Guests take their meals from this compartment of a delivery robot. Origin: deck top, robot's middle; the mouth looks toward −x. Sizes in mm.

- Takes a 320 square pizza box; at least 25 litres; 100 N of goods, even on a 50 wide strip.
- Wipes clean.
- Deck: M4 threads at x −150 and 140, y ±115. Screw heads, 10.5 across and 3.3 high, at x −107, y ±150 and x 98, y ±42; screw tips, 1 high, at x −102, y ±122.5 and ±133.5.
- Posts at y ±169.5; a plate at x 184; a shelf whose front edge hangs to z 261 at x −169, and whose side flanges hang to z 255 at y ±167.5.
- The door passes at x −215 in the middle, and x −191 at y ±171.
- A sill lies ahead of the mouth: its top is at z 8, and its bowed edge at x −208.6 in the middle.
- The next compartment's front edge ends at z 268.6; hide the shelf.
- A camera and a lamp snap into one hole each, 12 across, and look 30 degrees down from the back, at y 0 and −60, through the plate's 96 × 34 opening centred at z 232.
- A separate spill lip is cemented in later.
- 2,000 a year.

A seamless box that wipes clean, at 2,000 a year, points to injection-moulded ABS with 3 mm walls. The core leaves through the mouth, so the inside narrows by 0.6 degrees a side, from 332 mm to about 324 mm at the back. A 320 mm box still fits. The four inside corners that run from mouth to back have a radius of 18 mm at the mouth and 14 mm at the back, and the volume is about 30 litres. Sharp edges round the back wall and its slope would trap food where a cloth can't reach it, so they are rounded to 6 mm inside, and to 9 mm outside to keep the wall 3 mm thick.

The floor is 8 mm above the deck at the mouth and stands on five cross ribs, at most 65 mm apart. With 100 N on a 50 mm strip between two ribs it sees about 22 MPa, half of what ABS bears; the overhang ahead of the ribs relies on the spill lip. One slide forms the ribs and the four hollow screw feet.

The top of the back wall slopes by 30 degrees over 52 mm, so the camera and lamp sit square in their drilled holes. The mouth's bowed flange rises to within 0.6 mm of the next compartment's edge, which hides the shelf.

The model, in build123d:

```python
"""Lower liner. Heights are above the ground under the robot's middle: the deck top is at z 276."""

import math
from build123d import *

HALF_L, HALF_W, CORNER_R, END_R = 245, 200, 76, 1400
BODY = (HALF_L, HALF_W, CORNER_R)
WALL = 3
DRAFT = 0.6
TAPER = math.tan(math.radians(DRAFT))
SILL_TOP = 284
CLEAR = {3: 3.4, 4: 4.5, 5: 5.5, 6: 6.6, 8: 9}  # ISO 273 medium
FLOOR_Z = 272
FLOOR_T = 4
FLOOR_TOP = FLOOR_Z + FLOOR_T
SIDES = (1, -1)


def paired(*points):
    """Each point on the left, followed by its mirror image on the right."""
    return [(x, side * y) for x, y in points for side in SIDES]


SHELF_TOP = 552
MOUTH = (208, 195, 90)
LINER_HALF_W, LINER_BACK, LINER_R, LINER_FACET, CAMERA_TILT = 166, 177, 18, 52, 30  # a 12-inch pizza box, 320 square, lies flat
BACK_EDGE_R = 6  # inside, round the back wall and its slope, so that a cloth wipes them clean
LOWER_CABIN = (SILL_TOP, 530, FLOOR_TOP, 4, 544)  # floor, ceiling, what it stands on, lip below, top of the lip above: 30 litres
UPPER_CABIN = (558, 896, SHELF_TOP, 13.4, 926)  # 41 litres
LINER_FEET = paired((-150, 115), (140, 115))
LINER_RIBS = (-130, -65, 0, 65, 120)
LAMP_Y = 60
FITTING_D = 12
CAP_SCREWS = paired((-182, 100), (216, 40))


def across(x):
    """A plane across the robot: its x is the robot's y, its y is up, its normal is +x."""
    return Plane.YZ.offset(x)


def along(y):
    """A plane along the robot: its x is the robot's x, its y is up, its normal is -y."""
    return Plane.XZ.offset(-y)


def block(xs, ys, zs):
    """A box between two values on each axis."""
    return Solid.make_box(*(abs(b - a) for a, b in (xs, ys, zs)), Plane((min(xs), min(ys), min(zs))))


def rod(point, axis, d, length, draft=0):
    """A round bar from point along axis, which narrows by draft degrees."""
    start = Plane(point, z_dir=axis)
    if draft:
        return Solid.make_cone(d / 2, d / 2 - length * math.tan(math.radians(draft)), length, start)
    return Solid.make_cylinder(d / 2, length, start)


def prism(plane, corners, amount, radius=0):
    """A polygon on plane, extruded along the plane's normal."""
    with BuildPart() as part:
        with BuildSketch(plane) as outline:
            Polygon(*corners, align=None)
            if radius:
                fillet(outline.vertices(), radius)
        extrude(amount=amount, dir=plane.z_dir)
    return part.part


def cut(*tools):
    add(list(tools), mode=Mode.SUBTRACT)


def corner_centre(shape=BODY):
    half_l, half_w, r = shape
    return Vector(half_l - END_R + math.sqrt((END_R - r) ** 2 - (half_w - r) ** 2), half_w - r)


def on_corner(turn, inset=0, shape=BODY):
    """The point of the front left corner whose normal is turn degrees from +x."""
    return corner_centre(shape) + Vector(shape[2] - inset, 0).rotate(Axis.Z, turn)


def end_turn(shape=BODY):
    """Where the bowed end runs into the corner."""
    return math.degrees(math.asin((shape[1] - shape[2]) / (END_R - shape[2])))


def flipped(point, x=1, y=1):
    return Vector(point.X * x, point.Y * y, point.Z)


def plan(inset=0, shape=BODY):
    """The robot from above: straight sides, round corners and slightly bowed ends."""
    corner = [on_corner(turn, inset, shape) for turn in (end_turn(shape), 45, 90)]
    with BuildSketch() as outline:
        with BuildLine():
            for way in SIDES:
                ThreePointArc(flipped(corner[0], way, -1), (way * (shape[0] - inset), 0), flipped(corner[0], way))
                Line(flipped(corner[2], 1, way), flipped(corner[2], -1, way))
                for side in SIDES:
                    ThreePointArc(*[flipped(p, way, side) for p in corner])
        make_face()
    return outline.sketch


def column(inset, z0, z1, shape=BODY):
    with BuildPart() as part:
        extrude(Pos(0, 0, z0) * plan(inset, shape), z1 - z0, dir=(0, 0, 1))
    return part.part


def band(insets, xs, ys, zs, shape=BODY):
    """The part of a wall between two insets of the plan that lies in a box."""
    with BuildPart() as part:
        add(column(insets[0], *zs, shape))
        cut(column(insets[1], *zs, shape))
        add(block(xs, ys, zs), mode=Mode.INTERSECT)
    return part.part


def facet_spot(cabin, y):
    """The middle of the slope at the top of a cabin's back wall, and the way into the cabin."""
    tilt = math.radians(CAMERA_TILT)
    ceiling = cabin[1] - (LINER_BACK + MOUTH[0]) * TAPER
    return Vector(LINER_BACK - LINER_FACET / 2 * math.tan(tilt), y, ceiling - LINER_FACET / 2), Vector(-math.cos(tilt), 0, -math.sin(tilt))


def cabin_room(cabin, grow):
    """The cabin narrows toward its back wall, whose top slopes for the camera and the lamp."""
    floor, ceiling = cabin[:2]
    point, inward = facet_spot(cabin, 0)
    with BuildPart() as room:
        with BuildSketch(across(-MOUTH[0] - 2)), Locations((0, (floor + ceiling) / 2)):
            RectangleRounded(2 * (LINER_HALF_W + grow), ceiling - floor + 2 * grow, LINER_R + grow)
        extrude(amount=MOUTH[0] + 2 + LINER_BACK + grow, taper=DRAFT)
        split(bisect_by=Plane(point - inward * grow, z_dir=inward))
        fillet([e for e in room.edges() if e.center().X > 0], BACK_EDGE_R + grow)  # the long edges have their middles ahead of x 0
    return room.part


def cabin_floor(cabin, x):
    return cabin[0] + (x + MOUTH[0] + 2) * TAPER


def liner_drillings(cabin):
    holes = [(facet_spot(cabin, y)[0], -facet_spot(cabin, y)[1], FITTING_D) for y in (0, -LAMP_Y)]
    reach = [(Vector(x, y, cabin[1] + WALL), Vector(0, 0, -1), FITTING_D) for x, y in CAP_SCREWS if x < 0]
    return holes + (reach if cabin == UPPER_CABIN else [])


def liner_moulding(cabin):
    """A slide forms the ribs and feet under the floor; the lip above the mouth hides the shelf."""
    floor, ceiling, seat, below, above = cabin
    with BuildPart() as liner:
        add(cabin_room(cabin, WALL))
        add(column(0, floor - 20, above, MOUTH) + block((0, 250), (-250, 250), (floor - 20, above)), mode=Mode.INTERSECT)
        add(band((0, WALL), (-250, 0), (-LINER_HALF_W - 1.5, LINER_HALF_W + 1.5), (floor - below, above), MOUTH))
        for x in LINER_RIBS:
            add(prism(along(140), [(x - 0.75, seat), (x + 0.75, seat), (x + 0.9, cabin_floor(cabin, x)), (x - 0.9, cabin_floor(cabin, x))], 280))
        add([rod((x, y, seat), (0, 0, 1), 8.5, cabin_floor(cabin, x) - seat - 1, -1) for x, y in LINER_FEET])
        cut(cabin_room(cabin, 0), *[rod((x, y, seat), (0, 0, 1), CLEAR[4] + 0.3, 20) for x, y in LINER_FEET])
    return liner.part


cabin = LOWER_CABIN

with BuildPart() as liner:
    add(liner_moulding(cabin))
    cut(*[rod(point - way, way, d, WALL + 2.5) for point, way, d in liner_drillings(cabin)])

result = liner.part
```
